Live solder joints under a 220 V power board face an earthed steel floor 7 mm below, and this part keeps a loose strand or clipping from bridging them. Positions are in mm across from the box's centre line and back from its front. The board's corners are (-9.5, 33), (59, 33), (59, 208), (-37, 208), (-37, 96), (-25, 84) and (-9.5, 84). It stands on 4.2 mm posts at (44, 37.5), (-25, 203), (-27, 99), (54, 203), (25, 147), (-3, 76) and (-33, 162). On the floor, a 6.3 mm nut sits at (55, 34), and a metal strap 15 mm wide runs along x = -43 from y = 33 to 103. 3000 a year are laid by hand.

Polyester film 0.3 mm thick insulates well, lies flat and takes almost none of the 7 mm under the board. It is stuck to the floor, so it can't creep up against the joints.

The outline is the board's, 3 mm larger all round, so the board's edge has film under it except at two corners. Seven 5 mm holes pass the 4.2 mm posts with 0.4 mm to spare all round. Those corners give way to neighbours: a notch with 1 mm of room round the strap, and one of 12 x 10 mm round the nut, without which the film would ride up on them.

A steel-rule die can cut everything at once. The nut's notch is kept narrow for its sake: with an edge at x = 47 it would leave only 0.5 mm of film beside the nearest post hole, and the die's rules, about 0.7 mm thick, can't stand that close together. Such a web may also tear in handling. So the notch's edge beside that hole is at x = 50. The web is 3.5 mm wide, and the nut still has 1.85 mm of room on that side.

The part in OpenSCAD (millimetres):

```openscad
// Insulating sheet.

$fn = 96;

LENGTH = 250;
MID = LENGTH / 2;
FEET = [for (x = [-55, 55], y = [-91, 91]) [x, MID + y]];
SHEET = 1;
BEND_R = 1;
POWER_OUTLINE = [[-9.5, 33], [59, 33], [59, 208], [-37, 208], [-37, 96], [-25, 84], [-9.5, 84]];
POWER_HOLES = [[44, 37.5], [-25, 203], [-27, 99], [54, 203], [25, 147], [-3, 76]];
LINER_T = 0.3;
SINK_X = -30;
SINK_BASE = 6;
SINK_POST = [SINK_X - SINK_BASE / 2, 162]; // a bolt through sink and board takes the sink's weight to the floor
FLOOR_POSTS = concat(POWER_HOLES, [SINK_POST]);
TRANSFORMER = [-43, 68];
E_W = 42;
E_D = 15;
STRAP_W = E_W + 2 * (BEND_R + SHEET);
STRAP_FOOT = 12;

module rounded_rectangle(size, r) {
    offset(r = r)
        square([size[0] - 2 * r, size[1] - 2 * r], center = true);
}

module sheet() {
    linear_extrude(LINER_T)
        difference() {
            offset(r = 3)
                polygon(POWER_OUTLINE);
            translate(TRANSFORMER)
                rotate(-90)
                    square([STRAP_W + 2 * STRAP_FOOT + 2, E_D + 2], center = true);
            translate(FEET[2] + [3, 0]) // off the nut's middle, to leave a 3.5 web beside the post hole
                rounded_rectangle([16, 12], 1);
            for (p = FLOOR_POSTS)
                translate(p)
                    circle(r = 2.5);
        }
}

sheet();
```
